When a 2.8 kg robot vacuum meets a chair leg at 0.3 m/s, this half ring along the upper front takes the knock, moving 4 mm back or 3 mm sideways. Measured in millimetres from the body's centre on the floor (y rearward), it slides on a 2.5 mm deck whose top is at 82.5, where V-shaped windows take 4 mm pegs at (±29, −153.5) and (±155, −40); a lower skirt screws up into it at height 66 at (±47.5, −156.5) and (±163.3, −14), where openings in the deck clear 6 mm bosses by 0.7 mm over the whole travel; and sensor boards, 30 wide and 1.6 thick, stand at radius 164.5 ahead and 57° to each side, looking out at heights 61 and 78.5 in front, 59.5 and 77 at the sides. Behind it, the top cover, a hexagon 288 across flats with corners rounded to 56, has its front edge at y −144 and its crown at 87.5, and the side shells, radius 173.5, begin at y 0.5; 60,000 a year, indoors.

The ring must touch first, so its radius is 175 mm, 1.5 mm outside the shells. It is moulded in ABS, which takes knocks, with a side wall a little over 2 mm thick.

Travel sets the gaps. The roof's inner edge starts 4.8 mm ahead of the cover and keeps 0.8 mm when pushed fully back; the ends stop at y −5, which leaves at least 1.5 mm to the shells. A low ridge at the nose rises to 89 mm, 1.5 mm over the cover, so that low furniture meets the bumper before the cover.

The roof slides on the deck, and the pegs reach 1 mm through it to find their notches. Screw bosses hang from the roof beside them. Rails hold each sensor board by its edges. In front, the sensors look through a 5 mm hole and a 5 by 12 mm slot. The side openings all run straight across the body, so one side core on each flank forms them.

CAD program (build123d, mm):

```python
"""Bumper."""

import collections
import math
from build123d import *

FLOOR = 2.5
DRAFT = 1
FINE_DRAFT = 0.6
INSIDE_R, ROOT_R = 1, 0.8  # inside corners between walls; roots of the sensor rails
LEAD_IN = 0.4  # a spigot's chamfer unless another is given; the pegs have 0.8
BOSS = 6
PILOT = 2.3
BOARD = 1.6
HEIGHT = 89
BUMPER_R = 175
RIM_R, RIM_Z = 140, 86.5  # the rim falls from here to its shoulder
SHOULDER_Z, SHOULDER_FILLET = 84, 3
BUMPER_END = -5
BUMPER_CORNER = 4
BUMPER_GAP, BUMPER_SHIFT = 4, -0.8  # round the cover
COVER_APOTHEM = 144
COVER_CORNER = 56
BUMPER_LOW = 54.5
SKIRT_RIB = (49.5, 52)
RIDGE_R, RIDGE_ANGLE = 169, 8.5
EYE = 5
FRONT_EYES = [(0, 78.5, 0, 0), (0, 61, 0, 7)]  # across, height, added width, added height
FLANK_ANGLE = 57
FLANK_EYES = [(-8.5, 77, 0, 0), (-8.5, 59.5, 3.5, 0), (8.5, 59.5, 0, 0)]
DECK_Z = 80
DECK_TOP = DECK_Z + FLOOR
BUMPER_POSTS = [(s * x, y) for x, y in ((47.5, -156.5), (163.3, -14)) for s in (1, -1)]
BUMPER_POST_TOP = 66
FRONT_PEGS, FLANK_PEGS = ([(s * x, y) for s in (1, -1)] for x, y in ((29, -153.5), (155, -40)))
SENSOR_R, SENSOR_Z, SENSOR_BOARD = 164.5, 55, (30, 27.5)


def polar(r, angle, at=(0, 0)):
    return at[0] + r * math.cos(math.radians(angle)), at[1] + r * math.sin(math.radians(angle))


def turned(point, angle):
    return polar(math.hypot(*point), math.degrees(math.atan2(point[1], point[0])) + angle)


def discs(d, points=((0, 0),)):
    with BuildSketch() as sketch:
        with Locations(*points):
            Circle(d / 2)
    return sketch.sketch


def polygon(points, r=0):
    area = sum(a[0] * b[1] - a[1] * b[0] for a, b in zip(points, [*points[1:], points[0]]))
    with BuildSketch() as sketch:
        Polygon(*(points if area > 0 else points[::-1]), align=None)
        if r:
            fillet(sketch.vertices(), r)
    return sketch.sketch


def rect(x0, x1, y0, y1, r=0):
    return polygon([(x0, y0), (x1, y0), (x1, y1), (x0, y1)], r)


def hexagon(grow=0):
    """The top cover's outline, grown by so much."""
    corner = (COVER_APOTHEM + grow) / math.cos(math.radians(30))
    return polygon([polar(corner, a) for a in range(0, 360, 60)], COVER_CORNER + grow)


def prism(sketches, z0, z1, draft=0):
    """Solids of the sketch's size at z0 that narrow toward z1 by the draft angle."""
    solids = []
    for face in (f for s in (sketches if isinstance(sketches, list) else [sketches]) for f in s.faces()):
        solid = Solid.extrude(Pos(Z=z0) * face, (0, 0, z1 - z0))
        if draft:
            sides = [f for f in solid.faces() if abs(f.normal_at().Z) < 0.1]
            solid = solid.draft(sides, Plane((0, 0, z0), z_dir=(0, 0, z1 - z0)), draft)
        solids.append(solid)
    return solids


def pad(sketch, z0, z1, draft=0, on=Location()):
    add([on * s for s in prism(sketch, z0, z1, draft)])


def pocket(sketch, z0, z1, draft=0, on=Location()):
    add([on * s for s in prism(sketch, z0, z1, draft)], mode=Mode.SUBTRACT)


def inside_corners(part, *heights):
    """The sharp inside corners of a solid; with heights, only the level ones there."""
    sides = collections.defaultdict(list)
    for face in part.faces():
        for edge in face.edges():
            sides[edge].append((edge % 0.5, face.normal_at(edge @ 0.5)))
    edges = [e for e, faces in sides.items() if len(faces) == 2 and faces[0][1].cross(faces[1][1]).dot(faces[0][0]) < -0.5]
    return ShapeList(e for e in edges if not heights or any(abs((e @ 0).Z - z) + abs((e @ 0.5).Z - z) < 0.01 for z in heights))


def spin(section, mode=Mode.ADD, half_angle=180):
    """Revolves an (r, z) section about z, evenly to both sides of the front."""
    section = polygon(section) if isinstance(section, list) else section
    start = Rot(Z=-90 - half_angle) if half_angle < 180 else Location()
    revolve(start * (Plane.XZ * section), Axis.Z, 2 * half_angle, mode=mode)


def pilots(points, mouth, floor, d=PILOT):
    """Cored holes for thread-forming screws."""
    return prism(discs(d + 0.1, points), mouth, floor, FINE_DRAFT)


def spigot(sketch, root, tip, draft=FINE_DRAFT, edge=LEAD_IN):
    """A pad with a chamfered tip."""
    add([s.chamfer(edge, None, s.edges().group_by(Axis.Z)[-1 if tip > root else 0]) for s in prism(sketch, root, tip, draft)])


def bosses(points, z0, z1, d=BOSS, pilot=PILOT):
    """Screw bosses from a wall at z0 to their mouths at z1."""
    pad(discs(d, points), z1, z0, -FINE_DRAFT)
    add(pilots(points, z1, z0, pilot), mode=Mode.SUBTRACT)


def rim_section(foot_r, foot_z, inset=0):
    """Side wall, round shoulder and falling top of the bumper."""
    shoulder = foot_r - (SHOULDER_Z - foot_z) * math.tan(math.radians(FINE_DRAFT)) - inset
    with BuildSketch() as sketch:
        Polygon((0, foot_z), (foot_r - inset, foot_z), (shoulder, SHOULDER_Z - inset), (RIM_R, RIM_Z - inset), (0, RIM_Z - inset), align=None)
        fillet(sketch.vertices().sort_by_distance((shoulder, SHOULDER_Z))[0], max(SHOULDER_FILLET - inset, 1))
    return sketch.sketch


ALONG_Y = Location(Plane.XZ)
SENSORS = [(0, FRONT_EYES), (FLANK_ANGLE, FLANK_EYES), (-FLANK_ANGLE, [(-x, *rest) for x, *rest in FLANK_EYES])]


def eye_cores(angle, eyes):
    # The openings of one sensor; on the flanks they run along x, for a straight side core
    heading, inside, cores = math.copysign(90, angle) if angle else 0, prism(discs(2 * BUMPER_R - 5.6), 0, HEIGHT), []
    for x, z, w, h in eyes:
        turn = angle + math.degrees(math.asin(x / BUMPER_R))
        wide, high = (EYE + w) * math.cos(math.radians(turn - heading)), EYE + h
        with BuildSketch(mode=Mode.PRIVATE) as outline:
            SlotOverall(max(wide, high), min(wide, high), rotation=90 * (high > wide)) if wide != high else Circle(EYE / 2)
        cores += (Pos(*polar(BUMPER_R - 1, turn - 90), z) * Rot(Z=heading) * ALONG_Y * prism(outline.sketch, -6, 24)[0]).cut(*inside).solids()
    return cores


half = SENSOR_BOARD[0] / 2
with BuildSketch() as plan:
    add(Rot(Z=90) * discs(2 * BUMPER_R + 0.6) & rect(-180, 180, -180, BUMPER_END))
    fillet(plan.vertices(), BUMPER_CORNER)
with BuildPart() as bumper:
    spin(rim_section(BUMPER_R, BUMPER_LOW))
    spin([(0, BUMPER_LOW), (BUMPER_R - 2.2, BUMPER_LOW), (BUMPER_R - 2.6, DECK_TOP - 1.4), (BUMPER_R - 4, DECK_TOP + 0.1), (0, DECK_TOP + 0.1)], Mode.SUBTRACT)  # its roof slides on the deck
    fillet(inside_corners(bumper.part), INSIDE_R)
    pocket(Pos(0, BUMPER_SHIFT) * hexagon(BUMPER_GAP), DECK_Z, HEIGHT, -DRAFT)
    add(prism(plan.sketch, BUMPER_LOW, HEIGHT, FINE_DRAFT), mode=Mode.INTERSECT)
    spin([(BUMPER_R - 2.2, SKIRT_RIB[1] + 0.2), (BUMPER_R, SKIRT_RIB[1] + 0.2), (BUMPER_R, BUMPER_LOW), (BUMPER_R - 2.2, BUMPER_LOW)], half_angle=2.7)
    ridge = polygon([(RIDGE_R - 1.9, SHOULDER_Z - 1), (RIDGE_R + 1.9, SHOULDER_Z - 1), (RIDGE_R + 1.3, HEIGHT), (RIDGE_R - 1.3, HEIGHT)], 1)
    spin(ridge, half_angle=RIDGE_ANGLE)  # meets low furniture before the cover does
    spigot(discs(4, FRONT_PEGS + FLANK_PEGS), SHOULDER_Z - 0.5, DECK_Z - 1, 0, 0.8)
    bosses(BUMPER_POSTS, DECK_TOP + 0.1, BUMPER_POST_TOP)
    for angle, eyes in SENSORS:  # rails for the sensor boards
        rails = [rect(s * (half - 1.3), s * (half + 2), -SENSOR_R - 8, -SENSOR_R + BOARD + 2) for s in (1, -1)]
        pad(rails, SHOULDER_Z - 0.8, BUMPER_LOW + 3, FINE_DRAFT, on=Rot(Z=angle))
        flanks = [e for e in inside_corners(bumper.part) if e.length > 15 and half + 1 < abs(turned(tuple(e @ 0.5)[:2], -angle)[0]) < half + 3 and (e % 0.5).Z ** 2 > 0.5]
        fillet(flanks, ROOT_R)
        pocket(rect(-half - 0.1, half + 0.1, -SENSOR_R - 0.05, -SENSOR_R + BOARD + 0.05), SENSOR_Z + SENSOR_BOARD[1], BUMPER_LOW, -FINE_DRAFT, on=Rot(Z=angle))
        add(eye_cores(angle, eyes), mode=Mode.SUBTRACT)

result = bumper.part
```
